- Holds one of two rollers on which the open end of a drum screen turns, at 14 rpm.
- Datum: the drum's axis. The roller's axis is parallel to it, 128.7 mm to the side and 128.7 mm below.
- Behind the roller lies a cross tube, 50 mm square with 2 mm walls and 4 mm corner radii, its top 89 mm and its underside 139 mm below the datum. The block sits on the tube's front face.
- The drum's running band is 30 mm wide, its middle 45 mm in front of that face. The drum ends 27 mm in front of it.
- The roller, 54 mm wide, turns on a sleeve 56 mm long. An M10 × 70 screw with a 2.5 mm washer clamps the sleeve to the block.
- Load: 141 N from the drum, at 45° down and outward.
- Wet with dirty wash water; the tube is 304 stainless.
- 80 needed yearly.

The tube's 2 mm wall would hold little more than one turn of an M10 thread, so the roller's screw needs a thicker piece to bite in. This block is laser-cut from 16 mm plate, then drilled and tapped M10. It is 304, to be welded to the tube.

After washer and sleeve, 11.5 mm of the screw is left for the thread, more than its own diameter, and the tip stops 4.5 mm short of the tube. The 16 mm also sets the roller's middle 44 mm in front of the tube, within 1 mm of the band's middle, and leaves 11 mm to the drum's end.

The roller's axis lies only 10 mm above the tube's lower edge. The block is therefore 46 mm high with its hole off centre: 15 mm from the lower edge, 31 mm from the upper. It reaches up the tube and bears on 37 mm of flat face. At 30 mm wide it has 15 mm on either side of the hole's centre.

The part in CadQuery (millimetres):

```python
"""Trunnion block.

The origin is the middle of its back, 128.7 to the side of the drum's axis and 120.7 below it.
y is up; the back, z = 0, lies on the tube's front face, and z points toward the roller.
"""

import cadquery as cq

TRUNNION = dict(block=(30, 46), thick=16, below=15)  # two rollers carry the drum's open mouth


def flat(long, wide, thick, corner=2, holes=(), hole=0):
    """A plate on z = 0, about the z axis."""
    plate = (
        cq.Workplane("XY")
        .rect(long, wide)
        .extrude(thick)
        .edges("|Z")
        .fillet(corner)
    )
    if holes:
        plate = plate.cut(cq.Workplane("XY").pushPoints(holes).circle(hole / 2).extrude(thick))
    return plate


TRUNNION_HOLE = (0, TRUNNION["below"] - TRUNNION["block"][1] / 2)

result = flat(*TRUNNION["block"], TRUNNION["thick"], 4, [TRUNNION_HOLE], 10)
```
